An air filter-regulator must be readable and adjustable from outside a cabinet, yet not stick out where pallet trucks pass. Design the recess that holds it, behind the cabinet's 2 mm front wall. The wall's opening will follow your part.

The filter is fixed from behind by two M5 screws, 28 apart, 20 above its port line. From its mounting face it projects 89. It reaches 77 above the port line, where its knob is, and 155 below, where its bowl drains. Its ports end 52 to each side. Two 8 mm hoses leave straight to the rear, 44 to each side on the port line, each through a push-in rubber bush for a 12 mm hole.

Behind the wall you have 400 in height from the deck, 220 in width and 200 in depth. The hall is full of cardboard dust, and the cabinet holds 230 V equipment. 200 pieces a year; the filter weighs 0.4 kg.

A five-sided tray, folded from one 2 mm DC01 sheet, gives a recess with corners that are not quite closed. At the back, where the bends meet, each has a notch of 4 x 4 mm, and from there a slit of 0.2 mm runs to the front edge. Dust can pass both, so all four corners must be welded shut over their whole length, notches included, before coating. Its edges stand against the wall's rear face and are welded there.

It is 105 deep outside. The filter takes 89 of the 103 inside, so its gauge stays 14 mm behind the wall. Inside it is 354 high and 174 wide. The port line lies 25 above the middle, which leaves 75 mm over the knob for a hand and 47 under the bowl for draining. The filter sits 20 off centre, with 15 mm beside one port and 55 beside the other.

The back has two 5.5 mm holes for the fixing screws and two 12 mm holes, 88 apart, for the hose bushes. The hoses therefore run straight through without a bend inside the recess.

All four sides are whole. Nothing of the filter needs an opening there, and through one of 72 x 46 mm dust could pass and a hand could reach the 230 V equipment. With the corners welded, the bushes in and the filter screwed on, dust can still pass only round the hoses: the bushes' 8.4 mm bore leaves 0.2 mm about each 8 mm hose. A bead of sealant there, once the hoses are in, shuts off the cabinet. The tray is powder-coated with the cabinet.

The part in build123d (millimetres):

```python
"""Niche. x points up and z out toward the front wall; the origin is the middle of the back's rear face, 25 below the port line."""

import math
from types import SimpleNamespace as Sizes
from build123d import *

METRIC = {m: Sizes(pitch=p, core=c, free=f, head=h, key=k) for m, p, c, f, h, k in (
    (3, 0.5, 2.5, 3.4, 5.5, 2.5), (4, 0.7, 3.3, 4.5, 7, 3), (5, 0.8, 4.2, 5.5, 8.5, 4), (6, 1, 5, 6.6, 10, 5),
    (8, 1.25, 6.8, 9, 13, 6), (10, 1.5, 8.5, 11, 16, 8), (12, 1.75, 10.2, 13.5, 18, 10), (20, 2.5, 17.5, 22, 30, 17))}
DECK_T = 15
SENSOR = Sizes(x=47, y=355, wide=44, high=52, t=2, plate=(70, 52), plate_t=4, screws=57, pitch=20, lead=(12, -12))
BUSHES = {"Lead": (7, SENSOR.plate_t, 4), "Hose": (12, 2, 8.4), "Hood": (7, 2, 4), "Deck": (24, DECK_T, 20), "Roof": (36, 5, 31)}  # rubber bushes: hole, wall, bore
NICHE = Sizes(y=77, z=201, wide=174, high=354, deep=105, unit_y=20, unit_z=25, screws=28, ports=88)
UP = (Align.CENTER, Align.CENTER, Align.MIN)
DOWN = (Align.CENTER, Align.CENTER, Align.MAX)


def polar(r, angle, z=0):
    return (r * math.cos(math.radians(angle)), r * math.sin(math.radians(angle)), z)


def radial(r, angle, z):
    """A place on a round wall, with z pointing out of it."""
    return Location(Plane(polar(r, angle, z), x_dir=(0, 0, 1), z_dir=polar(1, angle)))


def bent_leg(t, r, angle, straight):
    """Section of a bend and the flange after it, on the XZ plane. It starts at x = 0 from a sheet between z = 0 and t, and folds up; a negative angle folds down."""
    a, way = math.radians(abs(angle)), math.copysign(1, angle)

    def at(radius, turn, run=0):
        return Vector(radius * math.sin(turn) + run * math.cos(turn), 0, t / 2 + way * (r + t / 2 - radius * math.cos(turn) + run * math.sin(turn)))

    arcs = [Edge.make_three_point_arc(at(k, 0), at(k, a / 2), at(k, a)) for k in (r, r + t)]
    runs = [at(r, a), at(r, a, straight), at(r + t, a, straight), at(r + t, a)]
    return Face(Wire([*arcs, Edge.make_line(at(r, 0), at(r + t, 0)), *(Edge.make_line(p, q) for p, q in zip(runs, runs[1:]))]))


def tray_sides(tray):
    """For each flange of a tray: its direction, the distance and the two ends of its bend, its straight length, and its ears that close the corners."""
    half = [tray.size[0] / 2, tray.size[1] / 2]
    edge = {a: half[a // 90 % 2] - (tray.r + tray.t) * (a in tray.legs) for a in (0, 90, 180, 270)}
    for a, high in tray.legs.items():
        ears = [(tray.r - 0.2 if a in (0, 180) else tray.r + tray.t) * ((a + turn) % 360 in tray.legs) for turn in (-90, 90)]
        yield a, edge[a], (-edge[(a - 90) % 360], edge[(a + 90) % 360]), high - tray.r - tray.t, ears


def tray_base(tray):
    x, y, cut = tray.size[0] / 2, tray.size[1] / 2, lambda a: (tray.r + tray.t) * (a in tray.legs)
    return -x + cut(180), -y + cut(270), x - cut(0), y - cut(90)


def make_tray(tray):
    """A sheet with flanges folded up; sizes are outside. holes: x, y, d in the base; side_holes: flange, along, height, d;
    windows: flange, along, height, their sizes up and along with the corners' radius, and their lean."""
    x0, y0, x1, y1 = tray_base(tray)
    with BuildPart() as part:
        with Locations((x0, y0)):
            Box(x1 - x0, y1 - y0, tray.t, align=Align.MIN)
        for a, edge, (v0, v1), straight, (e0, e1) in tray_sides(tray):
            turn = Rot(0, 0, a)
            extrude(turn * Pos(edge, v0) * bent_leg(tray.t, tray.r, 90, straight), v1 - v0, dir=polar(1, a + 90))
            with Locations(turn * Pos(edge + tray.r, v0 - e0, tray.r + tray.t)):
                Box(tray.t, v1 - v0 + e0 + e1, straight, align=Align.MIN)
        for x, y, d in tray.holes:
            with Locations((x, y)):
                Cylinder(d / 2, tray.t, align=UP, mode=Mode.SUBTRACT)
        for a, along, high, d in tray.side_holes:
            with Locations(Rot(0, 0, a) * Pos(0, along) * radial(tray.size[a // 90 % 2] / 2, 0, high)):
                Cylinder(d / 2, tray.t, align=DOWN, mode=Mode.SUBTRACT)
        for a, along, high, size, lean in tray.windows:
            with BuildSketch(Plane(Rot(0, 0, a) * Pos(0, along) * radial(tray.size[a // 90 % 2] / 2, 0, high))):
                RectangleRounded(*size, rotation=-lean)
            extrude(amount=-tray.t, mode=Mode.SUBTRACT)
    return part.part


def tray(size, t, r, legs, holes=(), side_holes=(), windows=()):
    return Sizes(size=size, t=t, r=r, legs=legs, holes=holes, side_holes=side_holes, windows=windows)


NICHE_SCREWS = [(NICHE.unit_z + 20, -NICHE.unit_y + side * NICHE.screws / 2, 0) for side in (-1, 1)]
NICHE_TUBES = [(NICHE.unit_z, -NICHE.unit_y + side * NICHE.ports / 2, BUSHES["Hose"][0]) for side in (-1, 1)]
NICHE_TRAY = tray((NICHE.high + 4, NICHE.wide + 4), 2, 2, dict.fromkeys((0, 90, 180, 270), NICHE.deep), [*((x, y, METRIC[5].free) for x, y, _ in NICHE_SCREWS), *NICHE_TUBES])  # the sides stay whole: 230 V behind them


def at(place, points, turn=Location()):
    return [place * Pos(*p) * turn for p in points]


result = make_tray(NICHE_TRAY)
```
